Under the hub of a quadcopter run two rails that carry its battery and payload. Four hangers join the rails to the hub plate, and this is the hanger.

- The rail is a 10 mm tube. Its axis lies 12 mm below the plate's flat underside.
- It is held in a bought rubber grommet, made for a 13 mm hole in a 7 mm wall, with lips 15.5 mm across.
- The 1.6 mm plate has two 2.7 mm holes above the rail, 6 mm either side of its axis. M2.5 x 6 screws with a nylon locking patch come down through them.
- About 0.7 kg hangs on four hangers. A 3 g landing pulls each down with roughly 5 N.
- Rotor vibration acts all the time in flight.
- The screws are undone often for service.
- Yearly need: 1,200.

The grommet fixes the eye: a 13 mm bore in a 7 mm wall. An 18 mm outside leaves 2.5 mm of material round it, ample for 5 N. From the eye the sides widen slightly to a 20 mm foot that lies flat against the plate, 12 mm above the rail's axis.

At 1,200 a year I mould it in 30% glass-filled nylon. The whole shape is one profile, so the mould parts in its middle plane.

Screws that are undone often would wear threads cut in plastic. The foot therefore has two 3.5 mm holes for brass inserts, 5 mm deep. A 6 mm screw reaches 4.4 mm below the plate and does not touch the bottom. Its nylon patch grips the insert's thread against the rotors' vibration. The patch wears with use, so a screw that turns in freely by hand is replaced. A pocket 3 mm deep between the holes keeps the foot from being one thick lump, which would sink as it cools. One slide forms both holes and the pocket.

The model, in CadQuery:

```python
"""Rail hanger."""

import cadquery as cq

INSERT_HOLE = 3.5
DECK_Z = 168  # underside of the hub plate
RAIL_Z = 156
EYE_D = 18
EYE_BORE = 13
EYE_T = 7
HANGER_W = 20
HANGER_SCREW_Y = 6

HANGER_H, HANGER_HOLE, HANGER_CORE = DECK_Z - RAIL_Z, 5, (3, 4.6, 3)  # the foot is cored between its inserts

core = (
    cq.Workplane("XY", origin=(0, 0, HANGER_H))
    .rect(HANGER_CORE[0], HANGER_CORE[1])
    .extrude(-HANGER_CORE[2])
    .edges("|Z")
    .fillet(1)
)

hanger = (  # the origin is on the rail's axis
    cq.Workplane("YZ")
    .moveTo(-EYE_D / 2, 0)
    .lineTo(-HANGER_W / 2, HANGER_H)
    .lineTo(HANGER_W / 2, HANGER_H)
    .lineTo(EYE_D / 2, 0)
    .threePointArc((0, -EYE_D / 2), (-EYE_D / 2, 0))
    .close()
    .moveTo(0, 0)
    .circle(EYE_BORE / 2)
    .extrude(EYE_T / 2, both=True)
    .faces(">Z")
    .workplane(origin=(0, 0, HANGER_H))
    .pushPoints([(0, HANGER_SCREW_Y), (0, -HANGER_SCREW_Y)])
    .hole(INSERT_HOLE, HANGER_HOLE)
    .cut(core)
)

result = hanger
```
